Spray nozzles have to be screwed onto a curved stainless pipe, five to a pipe and ten to a machine, so 1,500 connections a year. The pipe is 20 mm outside with a 2.5 mm wall, too thin for a thread. It is bent to a radius of 300 mm at its axis, and the nozzles stand on the outside of the bend. It has a 5 mm hole at each nozzle, square to its axis.

The nozzle has a male G1/4 thread, 9 mm long, and a 17 mm hexagon that seats above it. It must stand square to the pipe, with its seat no more than 30 mm above the pipe's surface. The line works at 25 bar and must stand 40 bar. It carries spray chemicals and is hosed down. The joint to the pipe is permanent and has to be tight. A spanner will be used on the nozzle in the field.

At 40 bar the thread needs real metal round it, so I weld on a small boss turned from 18 mm bar. Stainless 304 matches the pipe for the weld and stands the chemicals.

The boss rises 20 mm above the pipe. G1/4 is tapped from the top to 4 mm above the pipe's crown, so the nozzle's 9 mm thread has depth to spare. Below it a 5 mm bore continues the hole in the pipe. Round the thread's 13.2 mm diameter 2.4 mm of wall remain, and 40 bar puts about 11 MPa on it.

The foot is milled to a saddle with the pipe's 20 mm diameter, which squares the boss up across the pipe. Along the pipe it doesn't: the saddle is straight and the pipe's crown curves at 310 mm radius, so the foot's ends stand 0.13 mm off and the boss can rock about 1.7° either way. The welding jig has to hold it square until it is tacked, with a flat pad pressed on the boss's top face. A 4.9 mm pin through the bore into the pipe's hole puts it in place but can't square it: the bore is only 4 mm long below the thread, and 0.1 mm of play lets the boss lean 1.4°. The saddle reaches 4.5 mm down over the pipe. Wrapping the full width would take 5.6 mm and end in knife edges. Stopping short leaves a small flat at each side, which the weld doesn't burn away.

The part in CadQuery (millimetres):

```python
"""Nozzle boss. Its saddle lies on the pipe; its origin is on the pipe's crown."""

import cadquery as cq

G14 = (13.16, 1.337)
PIPE_TUBE = (20, 2.5)
NOZZLE_BOSS_D = 18
NOZZLE_BOSS_L = 20
NOZZLE_SADDLE = 4.5
NOZZLE_BORE = 5

pipe = (
    cq.Workplane("YZ", origin=(0, 0, -PIPE_TUBE[0] / 2))
    .circle(PIPE_TUBE[0] / 2)
    .extrude(NOZZLE_BOSS_D, both=True)
)

boss = (
    cq.Workplane("XY", origin=(0, 0, -NOZZLE_SADDLE))
    .circle(NOZZLE_BOSS_D / 2)
    .extrude(NOZZLE_SADDLE + NOZZLE_BOSS_L)
    .cut(pipe)
    .faces(">Z")
    .workplane(origin=(0, 0, NOZZLE_BOSS_L))
    .cboreHole(NOZZLE_BORE, G14[0], NOZZLE_BOSS_L - 4)  # G1/4
)

result = boss
```
